When the door of this fused switch opens, a lever must drop in front of the switch's cam, so that nobody closes the contacts by accident. The shut door holds it clear, and an electrician can lift it by hand.

Sizes run forward and up from the cam's axis. The lever's pivot is a 5.85 mm pin, 27 mm behind and 58 above, with 3.5 mm between its spacers. The shut door's inner face is 66.6 mm forward; touch it 120 mm up. A leaf spring pushes forward at a point 11 mm behind and 15 above the pivot.

The cam's rim has a 40 mm radius, and its top moves rearward to close. At OFF a notch in the rim offers an edge just forward of top centre. A forced handle, 150 N at 101 mm, puts at most 15.2 / 0.038 = 400 N there. Indoors; 6,000 a year.

The lever should lock harder the more the handle is forced. The cam pushes rearward some 20 mm below the pivot, which pulls the tooth further in until the lever rests on the cam's rim. The leaf spring only has to drop it.

It is a flat 3 mm plate of S355, blanked, pierced and zinc plated, with 0.5 mm of end play between the spacers.

The lever drops 13°, and its tooth then reaches about 3.5 mm inside the rim. The tooth's root is 6 mm wide, so 400 N gives 400 x 2.4 / 18 = 53 MPa in bending. The whole lever against a forced handle is still to be tested.

The tooth's front stands far enough back to pass the cam on its way down. Its tip swings 34.6 mm from the pivot, and the edge of the cam's notch, rounded to 1.5 mm, comes within 35.67 mm, which leaves 1 mm of clearance. With its front 2° further forward about the cam's axis, the tip would swing 35.76 mm from the pivot. It would overlap the edge by 0.09 mm about 4° before the lever is down, and the lever could hang there with the cam free.

A 10 mm wide arm runs 108 mm to a round end that slides on the door. Shutting the door pushes this end back about 12 mm and lifts the tooth more than 3 mm clear of the rim. A short heel above the pivot takes the spring's push.

CAD program (OpenSCAD, mm):

```openscad
// Sensing lever. The shut door holds it up; let go, its tooth drops in front of the cam.
// Drawn as the shut door holds it, about its own pivot: x runs forward, y up.

$fn = 96;

DEPTH = 118;
T = 1.2;
BACK = DEPTH - T;
AXIS_Y = BACK - 49;
PLATE_T = 3;
PIN = 6;
CAM_SWING = 90;
CAM_R = 40;
STOP_A = 183;
SENSOR_PIVOT = [-27, 58];
SENSOR_DROP = 13;
SENSOR_TIP_V = 120;
HEEL = [-8, 15];  // centre of the heel's round end, from the pivot; the leaf spring bears on its rear
HEEL_D = 6;
CORNER_R = 1;

function polar(r, angle) = r * [cos(angle), sin(angle)];

function turned(p, angle) = [
    p.x * cos(angle) - p.y * sin(angle),
    p.x * sin(angle) + p.y * cos(angle)
];

module link(a, b, width) {
    hull()
        for (p = [a, b])
            translate(p) circle(d = width);
}

// Rounds every corner of an outline, inner and outer.
module rounded(r) {
    offset(r = r) offset(r = -2 * r) offset(delta = r) children();
}

tip = [AXIS_Y - T - 5, SENSOR_TIP_V] - SENSOR_PIVOT;
stop = STOP_A - CAM_SWING - 4;  // the tooth's front; 2 degrees further forward, its tip would catch on the notch's edge as it drops
dropped = [
    [-14, 47],
    polar(CAM_R - 4.5, stop),
    polar(CAM_R + 0.2, stop),
    polar(CAM_R + 0.2, stop - 11)
];

module outline() {
    polygon(concat(
        [[0, -4]],
        [for (p = dropped) turned(p - SENSOR_PIVOT, SENSOR_DROP)],
        [tip * 0.55, [0, 0]]
    ));
    circle(9);
    link([0, 0], tip, 10);
    link([0, 0], HEEL, HEEL_D);
}

module lever() {
    linear_extrude(PLATE_T)
        difference() {
            rounded(CORNER_R) outline();
            circle(d = PIN);
        }
}

lever();
```
